This hub feeds and carries four rubber fingers on a food gripper, 300 a year, and may weigh 200 g. Heights run from its underside: at 26 mm a steel stem lands with a 35 mm foot, a 12 mm pilot 3.5 mm long with a 6 mm air bore and, round a 1 mm nose on its end, an 8 × 1.5 mm O-ring squeezed to 1.2 mm, a 3 mm dowel that stands out 3.5 mm, 11 mm off the axis, and M4 threads on a 16 mm square; from below comes a steel plate, 4 mm thick, 78 mm over its flats and 75 mm over its diagonals, to lie flush, with a seam ring on its edge, 6 mm posts 15.45 mm tall on a 46 mm square, tapped M4, and the fingers' air mouths, 23 × 7 mm, centred 28.5 mm out at 90° steps. It sees 1.2 bar, 80 °C washing to IP69K and 100 N sideways at the underside; M6 plugs 11.5 mm long are in stock.

At about 110 cm³, steel would weigh 0.88 kg. Acetal weighs 0.16 kg, and 300 a year are milled, not moulded.

Two 5 mm bores cross 16.5 mm up and are plugged at their ends. A 4.5 mm bore drops from each arm through a nozzle, 0.3 mm larger all round than the finger's mouth, so it grips the rubber. Four scooped corners save weight and leave ridges over the cross bores.

The scoops' floor is at 19.5 mm, 0.05 mm above the post ends, so a screw nips the acetal and then tightens on steel. The post holes are 6.5 mm, because at 80 °C the acetal outgrows the plate there by 94 × 10⁻⁶ × 60 × 32.5 = 0.18 mm.

The stem screws pass through 6 mm holes, counterbored to 9.5 mm for headed steel sleeves that take their preload. The outer edges are rounded for washing.

The model, in CadQuery:

```python
"""Hub."""

import math
import cadquery as cq

FINGERS = 4
LEAD_IN = 0.3
DRILL_POINT = 140
M6 = 6
PILOT_RING = (8, 1.5)
GLAND = 0.8
HUB_FLATS, HUB_DIAGONAL, HUB_HEIGHT, HUB_CORNER_R = 88, 85, 26, 18
HUB_TOP_R, HUB_BOTTOM_R, HUB_RIM_CUT = 4.5, 8, 2
SHELF_Z = 19.5
SCOOP_AT, SCOOP_FLOOR_R, SCOOP_SLOPE, SCOOP_BLEND = 36, 24.5, 45, 6
SKIRT, RECESS_DEPTH = 4.5, 4  # recess in which the retainer lies flush with the rim
BORE_Z, BORE_D, BORE_THREAD = 16.5, 5, 13.2  # cross bores
NOZZLE_TIGHT, NOZZLE_LEAD_IN, DROP_D = 0.3, 0.6, 4.5  # a nozzle fills each finger's mouth: it presses the rubber against the steel plate and keeps it from folding and slipping out
AIR_D = 6  # upright bore through stem and hub
TOP_SCREW_AT = 23
STEM_SCREW_AT = 8
STEM_SCREW_SEAT_Z = 12
POST_HOLE, COUNTERBORE = 6.5, 9.5  # for the retainer's posts, with room for the acetal to grow in an 80 C wash, and for the stem sleeves' heads
SLEEVE_HOLE = 6
PILOT_D = 12
PILOT_LONG = 3.5
PILOT_DEPTH = PILOT_LONG + GLAND * PILOT_RING[1]
HUB_DOWEL_AT = 11
HUB_DOWEL_HOLE = (3.05, 4)
ROOT_R = 22
FIRST_FOLD, FOLD_PITCH = 7.5, 14
FOLDS = [FIRST_FOLD + k * FOLD_PITCH for k in range(3)]
TROUGHS = [s + FOLD_PITCH / 2 for s in FOLDS[:2]]
FOLD_WALL, FLAT_WALL, CAVITY_END = 1.5, 3, 37.5  # the folds bend, the flat wall doesn't stretch
NECK_WALL, HOOP_WALL, END_WALL = (2.5, 5), (3.5, 4), (2.5, 2)
CAVITY_R, CAVITY_END_R = 4, 2
FINGER_ROWS = [
    (0, 14, 14, 12.5), (1.5, 14, 14.5, 13.5),  # neck
    (3.5, 14, 16, 17), (5.5, 14, 19.5, 22.5), (FOLDS[0], 14, 20.5, 24), (10, 14, 19.5, 22), (12.5, 14, 15, 16),  # first fold
    (TROUGHS[0], 14, 14, 14.5),
    (16.5, 14, 15, 16), (19, 14, 19.5, 21.5), (FOLDS[1], 14, 20.5, 23), (24, 14, 19.5, 21), (26.5, 14, 15, 15),  # second fold
    (TROUGHS[1], 14, 14, 13.5),
    (30.5, 14, 15, 14.5), (33, 14, 19, 18), (FOLDS[2], 14, 20, 19.5), (38, 14, 18.5, 17),  # third fold
    (40.5, 14, 15.5, 10.5), (43.5, 13, 13.5, 4), (46.5, 11.5, 11.5, -0.5),  # wedge
]
FINGER_LENGTH = FINGER_ROWS[-1][0]
DROP_AT = ROOT_R + (FLAT_WALL + FINGER_ROWS[0][3] - NECK_WALL[0]) / 2


def octagon(height, inset=0):
    """A block with the hub's outline, drawn in by inset."""
    flats, diagonal = HUB_FLATS - 2 * inset, HUB_DIAGONAL - 2 * inset
    turned = cq.Workplane().rect(diagonal, diagonal).extrude(height).rotate((0, 0, 0), (0, 0, 1), 45)
    return (
        cq.Workplane()
        .rect(flats, flats)
        .extrude(height)
        .intersect(turned)
        .edges("|Z")
        .fillet(HUB_CORNER_R - inset)
    )


def d_section(height, face, back, near, far, face_r, back_r):
    """A block with a finger's section: flat at x = near, rounded at x = far; face and back are the half widths there."""
    return (
        cq.Workplane()
        .polyline([(near, -face), (far, -back), (far, back), (near, face)])
        .close()
        .extrude(height)
        .edges("|Z and <X")
        .fillet(face_r)
        .edges("|Z and >X")
        .fillet(back_r)
    )


def finger_row(s):
    """Half widths and depth at s, on smooth curves through the rows."""
    rows = FINGER_ROWS
    rates = [[(v - u) / (b[0] - a[0]) for u, v in zip(a, b)] for a, b in zip(rows, rows[1:])]
    slopes = [rates[0], *([2 * p * q / (p + q) if p * q > 0 else 0 for p, q in zip(a, b)] for a, b in zip(rates, rates[1:])), rates[-1]]
    s = min(max(s, 0), FINGER_LENGTH)
    k = max(i for i in range(len(rows) - 1) if rows[i][0] <= s)
    step = rows[k + 1][0] - rows[k][0]
    t = (s - rows[k][0]) / step
    return [(1 + 2 * t) * (1 - t) ** 2 * a + t * (1 - t) ** 2 * step * p + t * t * (3 - 2 * t) * b + t * t * (t - 1) * step * q
            for a, b, p, q in zip(rows[k], rows[k + 1], slopes[k], slopes[k + 1])][1:]


def wall_at(s):
    """The folded wall: thin on the folds, swelling at the neck, in the troughs and at the tip."""
    swells = [(0, NECK_WALL), *[(at, HOOP_WALL) for at in TROUGHS], (CAVITY_END, END_WALL)]
    return FOLD_WALL + sum((wall - FOLD_WALL) * math.exp(-((s - at) / reach) ** 2) for at, (wall, reach) in swells)


def cavity_row(s):
    """The finger's row one wall further in, measured square to the folds."""
    turns = [math.radians(a) for a in range(-90, 91, 3)]
    near = [(finger_row(s + wall_at(s) * math.sin(a)), wall_at(s) * math.cos(a)) for a in turns]
    return [min(row[i] - wall for row, wall in near) for i in range(3)]


def cavity_sizes(s):
    """The corners are as round as the room allows, and so is the closed end."""
    face, back, far = cavity_row(s)
    end = CAVITY_END_R - math.sqrt(CAVITY_END_R ** 2 - (0.9 * max(s - CAVITY_END + CAVITY_END_R, 0)) ** 2)
    face, near = face - end, FLAT_WALL + end
    face_r = min(CAVITY_R, 0.45 * (far - near))
    lean = math.tan(math.pi / 4 + math.atan2(back - face, far - near) / 2)
    return face, back, near, far, face_r, min((far - wall_at(s)) / 2, (0.95 * math.hypot(far - near, back - face) - face_r / lean) / lean)


def mouth_section(height, grown=0):
    """A block with the section of the finger's air opening, grown all round."""
    face, back, near, far, face_r, back_r = cavity_sizes(0)
    return d_section(height, face + grown, back + grown, near - grown, far + grown, face_r + grown, back_r + grown)


def drilled(d, depth):
    """A blind hole with the drill's point, from z = 0 down."""
    tip = -depth - d / 2 / math.tan(math.radians(DRILL_POINT / 2))
    return (
        cq.Workplane("XZ")
        .polyline([(0, 0), (0, tip), (d / 2, -depth), (d / 2, 0)])
        .close()
        .revolve(360, (0, 0), (0, 1))
        .val()
    )


def mouth(d):
    """The width of the lead-in chamfer of a hole of d."""
    return d + 2 * LEAD_IN


def from_below(z):
    """A workplane at height z that looks down, so that holes go up."""
    return cq.Workplane(cq.Plane(origin=(0, 0, z), xDir=(1, 0, 0), normal=(0, 0, -1)))


# Four scoops leave the cross of ridges standing.
rise = HUB_HEIGHT - SHELF_Z
scoop = cq.Solid.makeCone(SCOOP_FLOOR_R, SCOOP_FLOOR_R + rise / math.tan(math.radians(SCOOP_SLOPE)), rise)
hub = (
    cq.Workplane()
    .box(2 * HUB_FLATS, 2 * HUB_FLATS, HUB_HEIGHT + HUB_RIM_CUT, centered=(True, True, False))
    .translate((0, 0, -HUB_RIM_CUT))
)
hub = (
    hub.copyWorkplane(cq.Workplane("XY", origin=(0, 0, SHELF_Z)))
    .rarray(2 * SCOOP_AT, 2 * SCOOP_AT, 2, 2)
    .cutEach(lambda loc: scoop.moved(loc), True)
    .edges("%CIRCLE")
    .fillet(SCOOP_BLEND)
)

# Outline, with both edges rounded for wash-down.
hub = hub.intersect(octagon(2 * HUB_HEIGHT).translate((0, 0, -HUB_HEIGHT)))
outline = octagon(HUB_HEIGHT).faces("<Z").wires().val()


def is_upper(edge):
    """Whether the edge runs along the top of the outer wall."""
    middle = edge.positionAt(0.5)
    return middle.z > SHELF_Z - 1 and outline.distance(cq.Vertex.makeVertex(middle.x, middle.y, 0)) < 0.001


hub = hub.edges().filter(is_upper).fillet(HUB_TOP_R)
hub = hub.edges("<Z").fillet(HUB_BOTTOM_R)
hub = hub.intersect(cq.Workplane().box(2 * HUB_FLATS, 2 * HUB_FLATS, 2 * HUB_HEIGHT, centered=(True, True, False)))

# Recess for the retainer, with the four nozzles left standing in it.
nozzle = mouth_section(RECESS_DEPTH, NOZZLE_TIGHT).val()
recess = (
    octagon(RECESS_DEPTH, SKIRT)
    .polarArray(ROOT_R, 0, 360, FINGERS)
    .cutEach(lambda loc: nozzle.moved(loc), True)
)
hub = hub.cut(recess)
rim = hub.faces("<Z").filter(lambda f: len(f.innerWires()) > 0).val()
hub = hub.newObject(rim.innerWires()[0].Edges()).chamfer(LEAD_IN)
hub = hub.faces("<Z").filter(lambda f: len(f.innerWires()) == 0).edges().chamfer(NOZZLE_LEAD_IN)

# Air: pilot seat, upright bore, two cross bores and four drops.
top = cq.Workplane("XY", origin=(0, 0, HUB_HEIGHT))
air = drilled(AIR_D, HUB_HEIGHT - BORE_Z + AIR_D / 2)
hub = hub.copyWorkplane(top).pushPoints([(0, 0)]).cskHole(PILOT_D, mouth(PILOT_D), 90, PILOT_DEPTH)
hub = hub.copyWorkplane(top).pushPoints([(0, 0)]).cutEach(lambda loc: air.moved(loc), True)
bore = cq.Workplane("YZ", origin=(HUB_FLATS / 2, 0, BORE_Z)).circle(BORE_D / 2).extrude(-HUB_FLATS)
for k in range(2):
    hub = hub.cut(bore.rotate((0, 0, 0), (0, 0, 1), 90 * k))
thread = cq.Workplane("YZ", origin=(HUB_FLATS / 2, 0, BORE_Z)).circle(M6 / 2).extrude(-BORE_THREAD)
for k in range(FINGERS):
    hub = hub.cut(thread.rotate((0, 0, 0), (0, 0, 1), 90 * k))
drop = drilled(DROP_D, BORE_Z)
hub = (
    hub.copyWorkplane(from_below(0))
    .polarArray(DROP_AT, 0, 360, FINGERS)
    .cutEach(lambda loc: drop.moved(loc), True)
)

# Posts, sleeves and dowel.
hub = (
    hub.copyWorkplane(from_below(RECESS_DEPTH))
    .rarray(2 * TOP_SCREW_AT, 2 * TOP_SCREW_AT, 2, 2)
    .cskHole(POST_HOLE, mouth(POST_HOLE), 90)
)
hub = (
    hub.copyWorkplane(from_below(0))
    .rarray(2 * STEM_SCREW_AT, 2 * STEM_SCREW_AT, 2, 2)
    .hole(COUNTERBORE, STEM_SCREW_SEAT_Z)
)
hub = (
    hub.copyWorkplane(from_below(STEM_SCREW_SEAT_Z))
    .rarray(2 * STEM_SCREW_AT, 2 * STEM_SCREW_AT, 2, 2)
    .cskHole(SLEEVE_HOLE, mouth(SLEEVE_HOLE), 90)
)
dowel = drilled(*HUB_DOWEL_HOLE)
hub = hub.copyWorkplane(top).pushPoints([(0, HUB_DOWEL_AT)]).cutEach(lambda loc: dowel.moved(loc), True)
hub = (
    hub.copyWorkplane(top)
    .pushPoints([(0, HUB_DOWEL_AT)])
    .cskHole(HUB_DOWEL_HOLE[0], mouth(HUB_DOWEL_HOLE[0]), 90, HUB_DOWEL_HOLE[1])
)

result = hub
```
